Under a mapping drone, one plate carries the sensors and closes the top of the box that hangs below it. Positions are (x, y) from the aircraft's centre, x forward. Four posts with M4 threads hold the plate from above at (64, ±73) and (-72, ±73). The box, 110 mm wide from x = -97 to -15, takes M3 screws at (-94, ±40) and (-18, ±40). On top stand an inertial unit, with M3 threads at (-59, ±28) and (-27, ±28), and an interface box 44 mm long, with threads at (26, ±26). Leads must pass from them into the box behind the inertial unit. The whole load is at most 3 kg, and 147 N in a hard landing. 120 plates a year are needed, for dry weather.

The plate is flat with many holes, so it is routed from 2.5 mm phenolic laminate, which is light and needs no coating. No hole is too small for a 3 mm cutter.

Its body is as wide as the box, 110 mm, and runs from x = -97 to 58, so it shuts the box and reaches beyond the interface box. The posts stand outside that width. Four ears, 16 mm wide, reach out to them, and save a plate that is wide all along.

The front ears run out at a slant and are the worst loaded. A quarter of 147 N is 37 N, at about 27 mm from the body's edge. On a section of 16 x 2.5 mm that gives about 60 MPa, which the laminate should bear, though not with much to spare. The inner corner at the front of each of these ears, near (55.5, ±54.7), falls on the body's rounded corner. No cutter can make it sharp, and a notch there would raise the stress, so it is rounded to 4 mm like the other ear roots.

A slot of 12 x 50 mm at x = -82 lets the leads down into the box.

CAD program (OpenSCAD, mm):

```openscad
// Lower rack plate.

$fn = 96;
eps = 0.01;

// ISO 273 medium
CLEAR_3 = 3.4;
CLEAR_4 = 4.5;
PLATE_T = 2.5;
ROUTED_R = 4;
RACK_POSTS = [for (x = [64, -72], y = [-73, 73]) [x, y]];
BOX_BACK = -97;
BOX_FRONT = -15;
BOX_W = 110;
END_T = 6;
BOX_SCREW_Y = 40;
END_X = [BOX_BACK + END_T / 2, BOX_FRONT - END_T / 2];
// lower rack plate: its front edge, ears, and slot over the box
SHELF_FRONT = 58;
RACK_EAR = 16;
CABLE_SLOT = [-82, 12, 50];  // centre x, size x, size y
IMU_X = -43;
IMU_SCREWS = [for (x = [-16, 16], y = [-28, 28]) [x, y]];
INTERFACE_X = 26;
INTERFACE_SCREWS = [[0, -26], [0, 26]];
BOX_HOLES = [for (x = END_X, s = [-1, 1]) [x, s * BOX_SCREW_Y]];
IMU_HOLES = [for (p = IMU_SCREWS) [IMU_X + p[0], p[1]]];
INTERFACE_HOLES = [for (p = INTERFACE_SCREWS) [INTERFACE_X + p[0], p[1]]];

module rounded_rect(size, r) {
    offset(r = r)
        square([size[0] - 2 * r, size[1] - 2 * r], center = true);
}

module ear(post) {
    root = [min(post[0], SHELF_FRONT - 2 * RACK_EAR),
            sign(post[1]) * (BOX_W / 2 - RACK_EAR)];
    hull()
        for (p = [root, post])
            translate(p) circle(d = RACK_EAR);
}

module outline() {
    difference() {
        // every ear root is filleted; the foremost two lie on the body's rounded corners, 0.3 inside its edge
        offset(r = -ROUTED_R) offset(delta = ROUTED_R)
            union() {
                translate([(BOX_BACK + SHELF_FRONT) / 2, 0])
                    rounded_rect([SHELF_FRONT - BOX_BACK, BOX_W], ROUTED_R);
                for (post = RACK_POSTS) ear(post);
            }
        translate([CABLE_SLOT[0], 0])
            rounded_rect([CABLE_SLOT[1], CABLE_SLOT[2]], ROUTED_R);
    }
}

module holes(points, d) {
    for (p = points)
        translate([p[0], p[1], -eps])
            cylinder(d = d, h = PLATE_T + 2 * eps);
}

difference() {
    linear_extrude(height = PLATE_T) outline();
    holes(RACK_POSTS, CLEAR_4);
    holes(concat(BOX_HOLES, IMU_HOLES, INTERFACE_HOLES), CLEAR_3);
}
```
